One phase of a 200 V motor has two coil ends on opposite sides of the stator. This conductor joins both to the terminal: 6.9 A continuous, 17 A peak.

Datum is the motor axis and the floor of a moulded groove, z = 0, positive rearward. The groove is at radius 42, 1.6 wide, with walls 3 high; the next phase lies at radius 45. Coil leads, 0.7 thick, rise straight up at 45° and 255° from +X, 0.45 off those lines. They are fused to the conductor by a pair of electrodes, which need 4 mm free above the walls.

The terminal is a flat solder tag, 2 wide, centred on x 5.08, from y 38 to 40.3, with its upper face at z 5.5. Above z 15 begins the housing; an earthed cable lug hangs from it over the lead at 45°, down to z 12.1. 60,000 a year, and scrap counts.

Bent wire wastes almost nothing, where a ring stamped from sheet would leave most of it as scrap. Bare copper wire of 1.4 mm fits the groove with 0.2 of play. Its section is 1.54 mm², so it carries 4.5 A/mm² continuously and 11 at peak.

The ring starts as a tail lying on the solder tag, drops into the groove and runs about 200° round, past both coils. It need not close.

At each coil it rises in a hook. The legs are 3 apart on centres, which leaves 1.6 between them; the 0.7 lead comes up against one leg. The underside of the hook is at z 7, so the electrodes have their 4 mm over the walls. The top, at z 8.4, stays well below the housing, and 3.7 below the earthed lug.

All upright bends have a centre-line radius of 1.5. The wire ends 9° past the middle of the last hook, so the groove holds it on both sides of the joint.

The part in CadQuery (millimetres):

```python
"""Bus ring U. Here z = 0 is the wire's centre line in the groove, 0.7 above the groove's floor; heights are those of the centre line."""

import cadquery as cq
from math import atan, atan2, cos, degrees, hypot, radians, sin, sqrt

TEETH = 12
FIRST_TOOTH = 45
BUS = {"U": (42, (0, 7)), "V": (45, (8, 3)), "W": (48, (11, 4)), "N": (51, (10, 9, 6, 5, 2, 1))}
BUS_WIRE = 1.4
BUS_BEND = 1.5
BUS_OVERRUN = 9
HOOK_H = 7
TAIL_H = 5.5
PHASE_Y = 35
PHASE_PITCH = 5.08
PHASE_SIZE = (17.5, 6, 9)
PHASE_X = {"U": PHASE_PITCH, "V": 0, "W": -PHASE_PITCH}


def polar(r, angle):
    return r * cos(radians(angle)), r * sin(radians(angle))


TOOTH_PITCH = 360 / TEETH
TOOTH_ANGLES = [FIRST_TOOTH + k * TOOTH_PITCH for k in range(TEETH)]


def on_tooth(tooth, x, y):
    """A point given along and across that tooth."""
    return polar(hypot(x, y), TOOTH_ANGLES[tooth] + degrees(atan2(y, x)))


def bus_path(phase):
    """The wire's centre line, each point reached by a straight or a tangent arc. A phase ring starts with a tail that lies on the header's tag.
    At each of its coils the ring rises 4 clear of the carrier in a hook, which a pair of electrodes fuses on the lead; drawn open"""
    r, teeth = BUS[phase]
    foot = degrees(atan(BUS_BEND / r))
    if phase in PHASE_X:
        x = PHASE_X[phase]
        y = sqrt(r ** 2 + BUS_BEND ** 2 - x ** 2)
        points = [(x, PHASE_Y + PHASE_SIZE[1] / 2 + 0.2, TAIL_H), (x, y - BUS_BEND, TAIL_H), (x, y, TAIL_H - BUS_BEND), (x, y, BUS_BEND), (*polar(r, degrees(atan2(y, x)) - foot), 0)]
        heading = (0, 1, 0)
    else:
        start = TOOTH_ANGLES[teeth[0]] + BUS_OVERRUN
        points, heading = [(*polar(r, start), 0)], (*polar(1, start - 90), 0)
    for tooth in teeth:
        rise, fall = on_tooth(tooth, r, BUS_BEND), on_tooth(tooth, r, -BUS_BEND)
        points += [(*polar(r, TOOTH_ANGLES[tooth] + 2 * foot), 0), (*rise, BUS_BEND), (*rise, HOOK_H - BUS_BEND),
                   (*fall, HOOK_H - BUS_BEND), (*fall, BUS_BEND), (*polar(r, TOOTH_ANGLES[tooth] - 2 * foot), 0)]
    points.append((*polar(r, TOOTH_ANGLES[teeth[-1]] - BUS_OVERRUN), 0))
    points = [cq.Vector(*p) for p in points]
    edges, heading = [], cq.Vector(*heading)
    for a, b in zip(points, points[1:]):
        straight = (b - a).getAngle(heading) < radians(1)
        edges.append(cq.Edge.makeLine(a, b) if straight else cq.Edge.makeTangentArc(a, heading, b))
        heading = edges[-1].tangentAt(1)
    return edges


phase = "U"

path = bus_path(phase)
result = (
    cq.Workplane(cq.Plane(origin=path[0].startPoint(), normal=path[0].tangentAt(0)))
    .circle(BUS_WIRE / 2)
    .sweep(cq.Wire.assembleEdges(path), transition="transformed")
)
```
